Moving member of a pneumatic pallet damper: air pushes it out 24 mm, and a pallet pushes it back. Datum: its nose, level with the housing's front when fully in.

- Housing bore: 38 mm, floor 67 mm behind the front.
- Gland: 32.4 mm bore, rear end 21.5 mm behind the front, with a guide ring for a 32 mm rod centred at 9.6 mm.
- To carry: lip seal 38 × 30 × 3.25 mm, split guide ring 8 × 1.5 mm, buffer ring 31 × 3 mm that meets the gland at full stroke.
- Stop on the nose: 10 mm flange with a 6.6 mm hole on the axis and two 4.05 mm blind holes 12 mm either side. An M6 × 20 screw comes through it.
- Load: 1,500 N, 23.5 mm off the axis, when fully in.
- Pallets weigh as little as 5 kg, so spare grams count.
- 600 a year, indoors, greased.

The load makes a moment of 35 N m, so length between the guide rings matters most. Plunger and piston are one piece of 303 stainless, 66.5 mm long, turned with the piston's grooves in one chucking. Polished, the 32 mm surface runs on ring and wiper without plating.

The piston's guide ring sits at the tail, 51.5 mm from the gland's ring when fully in. Each takes 684 N. The piston is 37.6 mm, so metal stays 0.2 mm off the bore. The lip seal lies ahead of that ring, which enters first and centres it.

The piston's shoulder is 48.5 mm back: gland, stroke and the 3 mm buffer add up to that.

The nose has an M6 thread and two dowel holes that fix the stop's angle. Two 8 mm holes, 48 mm deep, save about 39 g and end short of the seal's groove.

The part in FreeCAD (millimetres):

```python
"""Plunger."""

import math
import FreeCAD as App
import Part
from FreeCAD import Vector

EDGE = 0.5  # broken edges and lead-ins
HOLE_EDGE = 0.4  # countersinks
DRILL_POINT = 140  # point angle of blind holes
BORE_D = 38
M6 = 6
M6_CORE = 5
RECESS_L = 4.5
SEAL_LEAD = 30  # half angle of the lead-ins that seals pass
GLAND_T = 4
SPIGOT_L = 17
METAL_GAP, LAND_EDGE = 0.2, 0.3  # plunger and piston clear the metal by this, and touch only the guide rings; the edges beside it
RING_T = 1.5
RING_GROOVE = 8.2
RING_PLAY = 0.1
GLAND_AT, GLAND_L = RECESS_L - GLAND_T, GLAND_T + SPIGOT_L
STROKE = 24  # to where the buffer meets the gland
PLUNGER_D = 32
PLUNGER_L, PISTON_D = 66.5, BORE_D - 2 * METAL_GAP
BUFFER_ID, BUFFER_CORD, BUFFER_GROOVE = 31, 3, 3.2  # a hard O-ring against the piston's shoulder; gives 0.7 at 6 bar
PISTON_AT = GLAND_AT + GLAND_L + STROKE + BUFFER_CORD
SEAL_AT = 51.5
SEAL_D = 30
SEAL_GROOVE = 3.5
PISTON_RING_AT = 57  # it enters the bore first, and centres the seal
PISTON_RING_D = BORE_D - RING_PLAY - 2 * RING_T
NOSE_TAPPED, NOSE_DRILLED = 13, 16  # M6
DOWEL_Y = 12
DOWEL_IN = 10
DOWEL_PILOT, DOWEL_DRILLED, DOWEL_PRESS = 3.8, 11, 3.97
LIGHT_D, LIGHT_L, LIGHT_Y, LIGHT_Z = 8, 48, 5, -9  # holes behind the stop that lighten it for small pallets
LEAD_L = EDGE / math.tan(math.radians(SEAL_LEAD))


def point_length(d):
    return d / 2 / math.tan(math.radians(DRILL_POINT / 2))


def turned(profile):
    """A solid of revolution about x, through (diameter, x) corners."""
    points = [Vector(x, d / 2, 0) for d, x in profile]
    section = Part.Face(Part.makePolygon(points + points[:1]))
    solid = section.revolve(Vector(0, 0, 0), Vector(1, 0, 0), 360)
    if solid.Volume < 0:
        solid.reverse()
    return solid


def stepped_hole(steps, pointed=False):
    """What a hole takes out behind x = 0, through (diameter, depth) corners; it ends flat or in the drill's point."""
    d, depth = steps[-1]
    return turned([(0, 0), *[(d, -depth) for d, depth in steps], (0, -depth - pointed * point_length(d))])


def tapped_hole(d, core, tapped, drilled):
    return stepped_hole([(d + EDGE, 0), (d, EDGE / 2), (d, tapped), (core, tapped), (core, drilled)], pointed=True)


def dowel_hole(d, reamed, drilled):
    return stepped_hole([(d + 2 * HOLE_EDGE, 0), (d, HOLE_EDGE), (d, reamed), (DOWEL_PILOT, reamed), (DOWEL_PILOT, drilled)], pointed=True)


PLUNGER_GROOVES = [(BUFFER_ID, PISTON_AT - BUFFER_GROOVE, BUFFER_GROOVE), (SEAL_D, SEAL_AT, SEAL_GROOVE), (PISTON_RING_D, PISTON_RING_AT, RING_GROOVE)]


def groove(floor, rim, start, width):
    """The ring that a groove takes out, behind x = 0."""
    return turned([(floor, -start), (rim, -start), (rim, -start - width), (floor, -start - width)])


outline = [(0, 0), (PLUNGER_D - 2 * EDGE, 0), (PLUNGER_D, LEAD_L), (PLUNGER_D, PISTON_AT), (PISTON_D - 2 * LAND_EDGE, PISTON_AT), (PISTON_D, PISTON_AT + LAND_EDGE),
           (PISTON_D, PLUNGER_L - LEAD_L), (PISTON_D - 2 * EDGE, PLUNGER_L), (0, PLUNGER_L)]
plunger = turned([(d, -back) for d, back in outline])
for floor, start, width in PLUNGER_GROOVES:
    plunger = plunger.cut(groove(floor, BORE_D, start, width))
plunger = plunger.cut(tapped_hole(M6, M6_CORE, NOSE_TAPPED, NOSE_DRILLED))
for y in (-DOWEL_Y, DOWEL_Y):
    plunger = plunger.cut(dowel_hole(DOWEL_PRESS, DOWEL_IN, DOWEL_DRILLED).translated(Vector(0, y, 0)))
for y in (-LIGHT_Y, LIGHT_Y):
    plunger = plunger.cut(stepped_hole([(LIGHT_D, 0), (LIGHT_D, LIGHT_L)], pointed=True).translated(Vector(0, y, LIGHT_Z)))

result = plunger.removeSplitter()
Part.show(result)
```
